A camera head of 8 kg turns endlessly on this shaft. Datum: the fixed base's bearing face, which looks down; z points down, in mm.

- Turntable: underside at −39, bore 30, four M5 clearance holes on a 58 circle.
- Rotary seal for a 45 shaft: −32 to −27.
- Two ball bearings 40 × 52 × 7: −27 to −20 and −7 to 0, with a spacer between their inner rings.
- Washer 4 thick from 0, which must not turn on the shaft, then a lock nut M25 × 1.5, 7 wide.
- Worm wheel: bore 20, from 15 to 32, held axially. A tolerance ring in its hub, from 20 to 32, grips the plain shaft without a key; it drives with up to 12 N m, and then slips.
- Slip ring: fixed, from 40 down. Its 12 mm rotor and leads go up through the shaft.

A push on the head brings 12 N m of bending. Rain reaches the seal. 100 a year.

Everything but the turntable goes on from below, so the diameters step down from the top: 70 flange, 45 seal land, 40 bearing seat, M25 thread, 20 for the wheel. The shaft can then be turned from bar, with seal land and bearing seat ground. In a plain corner at −27, where the ground seat meets its shoulder, the grinding wheel leaves a radius, and the bearing's corner clears only 0.3 mm. So the wheel runs out into an undercut there, 2 mm wide and 0.2 mm deep, and the bearing reaches its shoulder; 5 mm of seat remain under its 7 mm ring.

Stainless 303 keeps the seal land from rusting and cuts well. Strength is ample: 12 N m in the 20 mm section with its 12 mm bore gives 9 MPa.

The 5 mm flange has four tapped M5 holes, and a 5 mm spigot above it centres the turntable. The bearing seat ends 0.5 mm short of the lower bearing's face, so the washer clamps the bearing and not the shaft. A flat, 11 mm from the axis, keeps the washer from turning.

The wheel sits between the shoulder at 15 mm and a circlip groove at 32 mm, 4 mm clear of the nut. The end at 38 mm leaves 2 mm to the slip ring.

CAD program (OpenSCAD, mm):

```openscad
// Pan spindle.

$fn = 96;

LEAD_IN = 0.5;
SEAT_FIT = 0.01;  // interference of the bearings on their seat
SLIP = 0.05;  // play of the spigot in the turntable's bore
RELIEF_DEPTH = 1.15;  // behind each fine thread
RELIEF_W = 2.5;
UNDERCUT_DEPTH = 0.2;  // where the ground bearing seat meets its shoulder
UNDERCUT_W = 2;
CIRCLIP_GROOVE = 19;
CIRCLIP_W = 1.3;
TURNTABLE_TOP = 1104;
TURNTABLE_T = 5;
PAN_DRIVE_Z = 1060;
PAN_BEARING_GAP = 13;
PAN_SEAL = [45, 55, 5];
SPINDLE_FLANGE = 70;
SPINDLE_FLANGE_T = 5;
SPINDLE_CIRCLE = 58;
SPINDLE_SPIGOT = 30;
SPINDLE_THREAD = 25;  // the nut, at 25 N m, clamps the washer, both inner rings and their spacer
SPINDLE_FLAT = 11;
SPINDLE_STEP_Z = -0.5;
SHAFT_D = 20;
SHAFT_BORE = 12;
WORM_Z = 20;
WHEEL_SEAT_Z = 8;
WHEEL_W = 10;
SLIP_RING_Z = 40;
eps = 0.01;

BEARING_6808 = [40, 52, 7, 43.8];  // bore, outside, width, inner ring
PAN_BEARING_TOP = -2 * BEARING_6808[2] - PAN_BEARING_GAP;
SPINDLE_TOP = PAN_DRIVE_Z - TURNTABLE_TOP + TURNTABLE_T;
// the pan wheel lies hub outward, clear of the nut, between a shoulder and a circlip
PAN_WHEEL_Z = WORM_Z - WHEEL_W / 2;
PAN_CIRCLIP_Z = 2 * WORM_Z - WHEEL_SEAT_Z;
SPINDLE_END = SLIP_RING_Z - 2;
SPINDLE_NECK = SPINDLE_THREAD - 2 * RELIEF_DEPTH;

bore = BEARING_6808[0] + SEAT_FIT;
flange = SPINDLE_TOP + SPINDLE_FLANGE_T;
relief = SPINDLE_STEP_Z + RELIEF_W;
groove = PAN_CIRCLIP_Z + CIRCLIP_W;
undercut = bore - 2 * UNDERCUT_DEPTH;
seat = PAN_BEARING_TOP + UNDERCUT_W;

function towards(a, b, distance) = a + (b - a) / norm(b - a) * distance;

// (diameter, z) corners as (radius, z); a third number chamfers that corner.
function lathe_points(steps) =
    let (n = len(steps), plain = [for (s = steps) [s[0] / 2, s[1]]])
    [for (k = [0 : n - 1])
        each len(steps[k]) > 2
            ? [towards(plain[k], plain[(k + n - 1) % n], steps[k][2]),
               towards(plain[k], plain[(k + 1) % n], steps[k][2])]
            : [plain[k]]];

module turned(steps) {
    rotate_extrude() polygon(lathe_points(steps));
}

module circle_of(d, count, z = 0) {
    for (k = [0 : count - 1])
        rotate([0, 0, 360 * k / count]) translate([d / 2, 0, z]) children();
}

module drill(d, depth) {
    translate([0, 0, -depth - eps]) cylinder(d = d, h = depth + 2 * eps);
}

difference() {
    turned([
        [SHAFT_BORE, SPINDLE_TOP - 5, LEAD_IN],
        [SPINDLE_SPIGOT - SLIP, SPINDLE_TOP - 5, LEAD_IN],
        [SPINDLE_SPIGOT - SLIP, SPINDLE_TOP],
        [SPINDLE_FLANGE, SPINDLE_TOP, LEAD_IN],
        [SPINDLE_FLANGE, flange, LEAD_IN],
        [PAN_SEAL[0], flange],
        [PAN_SEAL[0], PAN_BEARING_TOP, LEAD_IN],
        [undercut, PAN_BEARING_TOP],
        [undercut, seat],
        [bore, seat],
        [bore, SPINDLE_STEP_Z, LEAD_IN],
        [SPINDLE_NECK, SPINDLE_STEP_Z],
        [SPINDLE_NECK, relief],
        [SPINDLE_THREAD, relief],
        [SPINDLE_THREAD, PAN_WHEEL_Z, 1],
        [SHAFT_D, PAN_WHEEL_Z],
        [SHAFT_D, PAN_CIRCLIP_Z],
        [CIRCLIP_GROOVE, PAN_CIRCLIP_Z],
        [CIRCLIP_GROOVE, groove],
        [SHAFT_D, groove],
        [SHAFT_D, SPINDLE_END, 0.8],
        [SHAFT_BORE, SPINDLE_END, LEAD_IN]
    ]);
    // clocks the washer
    translate([SPINDLE_FLAT, -SPINDLE_THREAD / 2, SPINDLE_STEP_Z])
        cube([4, SPINDLE_THREAD, PAN_WHEEL_Z - SPINDLE_STEP_Z + eps]);
    circle_of(SPINDLE_CIRCLE, 4, flange) drill(5, SPINDLE_FLANGE_T);
}
```
